- This is the hub of a geared joint drive in a walking exoskeleton. It passes torque from a bevel gear to the limb's link and carries the magnet that an angle sensor reads.
- Heights run along the axis from the link's seat.
- Link: boss of 57 mm diameter with a 24 mm spigot, 2 mm high.
- Bearing: 50 mm bore, from 4 to 17 mm; its inner ring is 61 mm outside, and the outer ring must not be touched.
- Gear: 20 mm bore, seated at 17.5 mm on a shim, web 7.5 mm thick.
- Stop ring: 4 mm thick round the link end, bore 62 mm, with two opposite windows out to radius 37 mm, made for stops 12 mm wide.
- Magnet: 6 x 3 mm, its face at 65.5 mm, reached through a 10.5 mm hole in the cap.
- Peak torque 131 N m, either way.
- Forty a year, running beside grease.

Everything here shares one axis, so the piece is turned from 7075 bar, and the flange and holes are then milled. The hub is 50.01 mm for a firm fit in the bearing. A 57 mm flange holds one side of the inner ring, and the gear, through its shim, holds the other. Rings are made up to 0.12 mm narrower than their nominal 13 mm, so on a hub of the full 13 mm the shim could land on the hub and leave the ring loose by that much. The hub is therefore 12.6 mm long and ends 16.6 mm from the link's seat. With the narrowest ring 0.28 mm stays open between hub and shim, more than the 0.2 mm that an ordinary turned length may be out, so the shim bears on the ring alone.

Twelve holes share a 38 mm circle at 30 degree steps: six M6 for the link, four M6 for the gear, and two 6 mm dowel holes right through. About 3.8 mm of metal stays between neighbours. The dowels alone could carry 131 N m / 38 mm = 3.4 kN each, 122 MPa in shear, so no keyway is needed. Their holes are held within 0.015 mm so that both share.

Two lugs, 12 mm wide, reach to radius 35.5 mm as the stops. They are relieved by 0.5 mm to clear the bearing's outer ring. A 10 mm post carries the magnet through the cap.

CAD program (build123d, mm):

```python
"""Output shaft. Z = 0 is the bevel gears' apex, 41 mm above the link's seat; Z points to the magnet."""

from collections import namedtuple
from functools import cache
from math import cos, pi, radians, sin, tan
from build123d import *

IN = (0, 0, -1)
PITCH = {2.5: 0.45, 3: 0.5, 4: 0.7, 5: 0.8, 6: 1, 8: 1.25, 22: 1.5}
TAP_DRILL = {3: 2.5, 4: 3.3, 5: 4.2, 6: 5, 8: 6.8, 22: 20.5}
EASE, LEAD_IN = 0.3, 0.5  # chamfers at hole mouths, and at seats and spigots
Holes = namedtuple("Holes", "kind d depth way mouths through sink", defaults=(True, 0))


def turned(points, angle, origin=(0, 0)):
    c, s = cos(radians(angle)), sin(radians(angle))
    return [(origin[0] + x * c - y * s, origin[1] + x * s + y * c) for x, y in points]


def ring_of(radius, angles):
    return [turned([(radius, 0)], a)[0] for a in angles]


def at_z(points, z):
    return [(x, y, z) for x, y in points]


def drilled_depth(holes):
    return holes.depth + (2 * PITCH[holes.d] + 0.2 if holes.kind == "tap" else 0.6 if holes.kind == "ream" else 0)


BIG_BEARING = (50, 80, 13, 61)
SEAT_OVER = 0.01
SEAT_PLAY = 0.02
BIG_BEARING_Z = -37
LIP_SEAT_Z = BIG_BEARING_Z + BIG_BEARING[2]
HUB_END_Z = LIP_SEAT_Z - 0.4  # short of the bearing's inner ring, so that the gear's shim clamps the ring and not the hub
RING_T = 4
OUTPUT_Z, OUTPUT_R, LUG_R, LUG_HALF, LUG_RELIEF, PILOT = BIG_BEARING_Z - RING_T, 28.5, 35.5, 6, 0.5, (24, 2)
POST_D = 10
POST_TOP = 24.5
MAGNET = (6, 3)
BOLT_R = 19
OUTPUT_DOWEL = (6, 30)
HUB_BORE = (16, 12)
OUTPUT_SCREWS, GEAR_SCREWS, OUTPUT_DOWELS = ring_of(BOLT_R, range(0, 360, 60)), ring_of(BOLT_R, (30, 150, 210, 330)), ring_of(BOLT_R, (90, 270))
SHAFT_HOLES = [Holes("tap", 6, HUB_END_Z - OUTPUT_Z, IN, at_z(OUTPUT_SCREWS + GEAR_SCREWS, OUTPUT_Z)), Holes("ream", OUTPUT_DOWEL[0], HUB_END_Z - OUTPUT_Z, IN, at_z(OUTPUT_DOWELS, OUTPUT_Z))]
GEAR_BORE = 20
WEB_Z = -16


def blend(sketch, radius):
    """Rounds the sharp inside corners of a sketch, as a cutter leaves them."""
    face = sketch.face()
    probe = lambda v: sum(face.is_inside((v.X + 0.2 * cos(a * pi / 18), v.Y + 0.2 * sin(a * pi / 18), 0)) for a in range(36))
    return face.fillet_2d(radius, [v for v in face.outer_wire().vertices() if probe(v) > 19])


def slab(sketch, low, high, mode=Mode.ADD):
    extrude(Plane.XY.offset(low) * sketch, high - low, dir=(0, 0, 1), mode=mode)


def rod(d, low, high, mode=Mode.ADD, at=(0, 0)):
    with Locations((*at, (low + high) / 2)):
        Cylinder(d / 2, high - low, mode=mode)


def lathe(profile):
    """The solid of a closed (radius, z) profile."""
    return Solid.revolve(Face(Wire.make_polygon([(r, 0, z) for r, z in profile])), 360, Axis.Z)


def cut_holes(table):
    for h in table:
        r, deep = h.d / 2, drilled_depth(h)
        mouth = h.sink / 2 or r + EASE * (h.kind != "clear")
        profile = [(0, 0), (mouth, 0), *[(r, r - mouth)] * (mouth > r), (r, -h.depth)]
        if h.through or h.kind == "clear":
            profile += [(0, -h.depth)]
        else:
            core = TAP_DRILL[h.d] / 2 if h.kind == "tap" else r - 0.1
            profile += [(core, -h.depth), (core, -deep), (0, -deep - core * tan(radians(20)) * (h.kind == "tap"))]
        add([Plane(p, z_dir=h.way) * lathe(profile) for p in h.mouths], mode=Mode.SUBTRACT)


def shaft_profile():
    """The outside, from the magnet's post to the flange."""
    post, stub, hub, top, lug = POST_D / 2, (GEAR_BORE - SEAT_PLAY) / 2, (BIG_BEARING[0] + SEAT_OVER) / 2, WEB_Z - LEAD_IN, BIG_BEARING_Z - LUG_RELIEF
    return [(post - LEAD_IN, POST_TOP), (post, POST_TOP - LEAD_IN), (post, top), (stub - LEAD_IN, top), (stub, top - LEAD_IN), (stub, HUB_END_Z), (hub - LEAD_IN, HUB_END_Z),
            (hub, HUB_END_Z - LEAD_IN), (hub, BIG_BEARING_Z), (OUTPUT_R, BIG_BEARING_Z), (OUTPUT_R, lug), (LUG_R, lug), (LUG_R, OUTPUT_Z)]


PILOT_DEPTH = PILOT[1] + 0.5


@cache
def make_output_shaft():
    pilot, bore = PILOT[0] / 2, HUB_BORE[0] / 2
    with BuildSketch() as flange:
        Circle(OUTPUT_R)
        Rectangle(2 * LUG_R + 2, 2 * LUG_HALF)
    with BuildPart() as shaft:
        add(lathe([*shaft_profile(), (pilot + LEAD_IN, OUTPUT_Z), (pilot, OUTPUT_Z + LEAD_IN), (pilot, OUTPUT_Z + PILOT_DEPTH), (bore, OUTPUT_Z + PILOT_DEPTH),
                   (bore, OUTPUT_Z + HUB_BORE[1]), (0, OUTPUT_Z + HUB_BORE[1]), (0, POST_TOP)]))
        slab(blend(flange.sketch, 2.5), OUTPUT_Z, POST_TOP, Mode.INTERSECT)
        rod(MAGNET[0] + 0.1, POST_TOP - MAGNET[1], POST_TOP, Mode.SUBTRACT)
        cut_holes(SHAFT_HOLES)
    return shaft.part


result = make_output_shaft()
```
